Lift motors of a drone hang at the ends of carbon booms, shaft down. This part carries one motor. Datum: motor axis, y toward the boom, z = 0 at the boom's axis.
- Boom: tube 25 × 23 mm along y, ending at y 36, with a 3.1 mm hole for a 3 mm pin in its underside at y 49.
- Clamp cap over the boom: M3 threads at x ±16.5, y 42 and 56; screws enter from below.
- Motor: 59 mm diameter, four M3 threads 6 mm deep on a 25 mm circle; it needs cooling air through its base, which has two 8 mm air holes at x ±21.5, y 0 and a bearing in the middle.
- Three 3.3 mm leads pass from the boom's bore to the motor's side.
- Load: 51 N upward on the motor axis and 1.2 N m about it, with vibration.
- Motor heat flows into the part.
- Outdoors, dry. 200 a year, no casting tools.

Heat and vibration rule out plastic here, so I mill the mount from 6061-T6 and anodise it. At this number, milling needs no tooling beyond a fixture.

A disc, 62 mm across and 6 mm thick, covers the motor. Counterbores sink the motor screws 3 mm and leave 3 mm under the heads. Two 8 mm vents at x ±21.5 lie right over the motor's air holes and leave all 101 mm² open; 6 mm vents at x ±20 would leave only about half, 53 mm². Only these two pass air: a third at y -20 would lie on the motor's solid base, and the 10 mm centre hole lies over its bearing.

From the disc a 40 mm wide tongue runs to y 62 with a half-round saddle for the boom: 26 mm of seat, with 4.5 mm of metal below. Four clearance holes let the cap's screws pull the tube down. A 3 mm pin hole keeps the motor upright and on the boom.

A 23 mm groove continues the boom's bore to y 26. It breaks through the plate ahead of the saddle, and there the leads come out. This is the weakest section: 51 N × 33 mm on two 8.5 × 6 mm strips gives about 17 MPa.

The part in FreeCAD (millimetres):

```python
"""Motor mount. The motor hangs under the disc; the boom lies in the saddle, its axis in the top face."""

import math
import FreeCAD as App
import Part
from FreeCAD import Vector

BOOM_D = 25
BOOM_BORE = 23
MOUNT_D, MOUNT_T, MOUNT_HALF, MOUNT_NECK, MOUNT_EDGE = 62, 6, 20, 7, 0.8
SADDLE_Y, SADDLE_START, SADDLE_HALF, SADDLE_DEPTH, SADDLE_EDGE, WIRE_WAY_Y = (36, 62), 33, 13.5, 17, 4, 26
CAP_X = 16.5
CAP_Y = (42, 56)
MOUNT_BORE, MOUNT_SINK, MOUNT_VENT, MOUNT_VENT_R = 10, (6.5, 3), 8, 21.5  # the vents match the motor's air holes
MOUNT_PIN, MOUNT_PIN_Y = (3, 6), sum(CAP_Y) / 2  # stands in a hole of the boom: sets the motor upright and keeps it on
LIFT_CIRCLE = 25
CLEAR = {2.2: 2.5, 2.5: 2.9, 2.9: 3.2, 3: 3.4, 4: 4.5, 5: 5.5}


def ring_of(d, count=4, start=45):
    return [(d / 2 * math.cos(a), d / 2 * math.sin(a)) for a in (math.radians(start + k * 360 / count) for k in range(count))]


def mount_outline(z):
    r, end, corner = MOUNT_D / 2, SADDLE_Y[1], 2
    # the neck fillet touches the disc from outside and the straight side
    neck_x = MOUNT_HALF + MOUNT_NECK
    neck_y = math.sqrt((r + MOUNT_NECK) ** 2 - neck_x ** 2)
    angle = math.atan2(neck_y, neck_x)
    middle = math.pi + angle / 2
    bend = corner * math.sqrt(0.5)

    def right(x, y):
        return Vector(x, y, z)

    def left(x, y):
        return Vector(-x, y, z)

    disc = (r * math.cos(angle), r * math.sin(angle))
    neck = (neck_x + MOUNT_NECK * math.cos(middle), neck_y + MOUNT_NECK * math.sin(middle))
    side = (MOUNT_HALF, neck_y)
    corner_side = (MOUNT_HALF, end - corner)
    corner_mid = (MOUNT_HALF - corner + bend, end - corner + bend)
    corner_end = (MOUNT_HALF - corner, end)
    curves = [
        Part.Arc(left(*disc), Vector(0, -r, z), right(*disc)),
        Part.Arc(right(*disc), right(*neck), right(*side)),
        Part.LineSegment(right(*side), right(*corner_side)),
        Part.Arc(right(*corner_side), right(*corner_mid), right(*corner_end)),
        Part.LineSegment(right(*corner_end), left(*corner_end)),
        Part.Arc(left(*corner_end), left(*corner_mid), left(*corner_side)),
        Part.LineSegment(left(*corner_side), left(*side)),
        Part.Arc(left(*side), left(*neck), left(*disc)),
    ]
    return Part.Face(Part.Wire([c.toShape() for c in curves]))


def hole(x, y, d):
    return Part.makeCylinder(d / 2, SADDLE_DEPTH + 2, Vector(x, y, -SADDLE_DEPTH - 1))


CAP_SCREWS = [(x, y) for x in (-CAP_X, CAP_X) for y in CAP_Y]
MOUNT_VENTS = [(-MOUNT_VENT_R, 0), (MOUNT_VENT_R, 0)]

low, high = SADDLE_HALF - SADDLE_EDGE, SADDLE_DEPTH - SADDLE_EDGE
mount = mount_outline(-MOUNT_T).extrude(Vector(0, 0, MOUNT_T))
mount = mount.makeChamfer(MOUNT_EDGE, [e for e in mount.Edges if e.CenterOfMass.z > -0.01])

saddle = [(SADDLE_HALF, -MOUNT_T), (SADDLE_HALF, -high), (low, -SADDLE_DEPTH)]
saddle += [(-x, z) for x, z in saddle[::-1]]
corners = [Vector(x, SADDLE_START, z) for x, z in saddle + saddle[:1]]
block = Part.Face(Part.makePolygon(corners)).extrude(Vector(0, SADDLE_Y[1] - SADDLE_START, 0))
mount = mount.fuse(block).removeSplitter()

for d, y in ((BOOM_D, SADDLE_Y[0]), (BOOM_BORE, WIRE_WAY_Y)):
    mount = mount.cut(Part.makeCylinder(d / 2, SADDLE_Y[1] - y, Vector(0, y, 0), Vector(0, 1, 0)))

holes = [hole(0, 0, MOUNT_BORE)]
for x, y in ring_of(LIFT_CIRCLE):
    holes.append(hole(x, y, CLEAR[3]))
    holes.append(Part.makeCylinder(MOUNT_SINK[0] / 2, MOUNT_SINK[1], Vector(x, y, -MOUNT_SINK[1])))
holes += [hole(x, y, MOUNT_VENT) for x, y in MOUNT_VENTS]
holes += [hole(x, y, CLEAR[3]) for x, y in CAP_SCREWS]
holes.append(hole(0, MOUNT_PIN_Y, MOUNT_PIN[0]))
for tool in holes:
    mount = mount.cut(tool)

result = mount.removeSplitter()
Part.show(result)
```
